Background: a two-wheel bogie under a heavy rail carriage has a welded frame, open at the top of its front end. This piece closes it against falling scale and gives the crane a hold.
- Frame: two side plates, each 150 mm thick, 600 mm over their outer faces.
- Seat: a step 40 mm deep in the upper edges of both side plates. From the front corner to the step's upright face is 193 mm; keep a few millimetres off its torch-cut corner.
- At the front corner a sloping cover of the same depth falls away at 42.8° from level, and the two should meet in a closed joint.
- Lifting: the bogie weighs about 7.5 t, and this end takes about half of it, on two slings.
- A wheel turns 125 mm below the seat, between the side plates.
- Six are needed a year.

This is a short length of flat bar, so I saw it from 40 mm S355, which fills the step flush. It is 600 mm wide and 190 mm long on top, leaving 3 mm to the rounded corner that the torch leaves in the step.

The front edge is sawn at 21.4°, half of the slope's angle. The sloping cover gets the same cut and the two close in a mitre. The underside is therefore about 16 mm shorter than the top.

Two 32 mm holes, to be tapped M36, take lifting eyes, 460 mm apart and midway along the plate. That puts each one over a side plate, 230 mm from the middle, so the sling's pull of about 18 kN goes straight down into the frame. Holes nearer the middle would bend the cover and let an eye's shank reach toward the wheel. Plain 36 mm holes would hold no eye, for the side plates beneath leave no room for a nut. An M36 eye's shank is also 54 mm long, 14 mm more than the cover is thick, so the threads run on into the side plates. The piece comes with the holes drilled 32 mm, the core of the thread. Weld it in, drill on to 75 mm below the top, and tap M36 to a depth of 60 mm, so that the eye's collar seats. I ask the side plates' designer to allow for these holes, which go 35 mm into each seat. Then the piece is painted.

CAD program (build123d, mm):

```python
"""Bogie top. x runs forward from the rear edge to the front corner, y down from the top face, and z across the bogie from its middle."""

import math
from build123d import *

SIDES = (-1, 1)
BOGIE_W = 600
BOGIE_COVER_T = 40
BOGIE_FOOT = 190
BOGIE_TOP = 1240
BOGIE_EDGE = [(590, BOGIE_TOP), (400, BOGIE_TOP), (0, 870), (0, BOGIE_FOOT)]
LIFTING_HOLES = 460
DOWN = (Align.CENTER, Align.CENTER, Align.MAX)


def belt(*corners):
    """The face that a belt wraps, counter-clockwise, round corners (x, y) or discs (x, y, radius); a negative radius is a hollow."""
    discs = [(Vector(c[0], c[1]), c[2] if len(c) > 2 else 0) for c in corners]
    runs, edges = [], []
    for (a, ra), (b, rb) in zip(discs, discs[1:] + discs[:1]):
        way = (b - a).normalized().rotate(Axis.Z, -math.degrees(math.asin((rb - ra) / (b - a).length)))
        out = Vector(way.Y, -way.X)
        runs.append((a + out * ra, b + out * rb, way))
    for (a, b, way), (c, _, _) in zip(runs, runs[1:] + runs[:1]):
        edges.append(Edge.make_line(a, b))
        if (c - b).length > 1e-6:
            edges.append(Edge.make_tangent_arc(b, way, c))
    return Face(Wire(edges))


def inset(edge, t):
    """The corners of an open outline, moved t to its left."""
    points = [Vector(p) for p in edge]
    lefts = [(b - a).normalized().rotate(Axis.Z, 90) for a, b in zip(points, points[1:])]
    return [p + (m + n) * (t / (1 + m.dot(n))) for p, m, n in zip(points, lefts[:1] + lefts, lefts + lefts[-1:])]


def along_edge(edge, i):
    a, b = Vector(edge[i]), Vector(edge[i + 1])
    return Plane(a, x_dir=b - a, z_dir=(0, 0, 1))


def drilled(d, depth):
    Cylinder(d / 2, depth, align=DOWN, mode=Mode.SUBTRACT)


def facing(at, way):
    return Plane(at, z_dir=way)


def strip(edge, i, t, width):
    """A mitred flat that covers one side of an outline."""
    inner, plane = inset(edge, t), along_edge(edge, i)
    corners = [plane.to_local_coords(Vector(c)) for c in (edge[i], edge[i + 1], inner[i + 1], inner[i])]
    with BuildPart() as p:
        extrude(belt(*[(c.X, c.Y) for c in corners]), width / 2, both=True)
    return p.part


with BuildPart() as p:
    add(strip(BOGIE_EDGE, 0, BOGIE_COVER_T, BOGIE_W))
    with Locations(*[facing(((BOGIE_EDGE[0][0] - BOGIE_EDGE[1][0]) / 2, 0, s * LIFTING_HOLES / 2), (0, -1, 0)) for s in SIDES]):
        drilled(32, BOGIE_COVER_T)  # for lifting eyes: drilled on into the side plates and tapped M36 once welded in

result = p.part
```
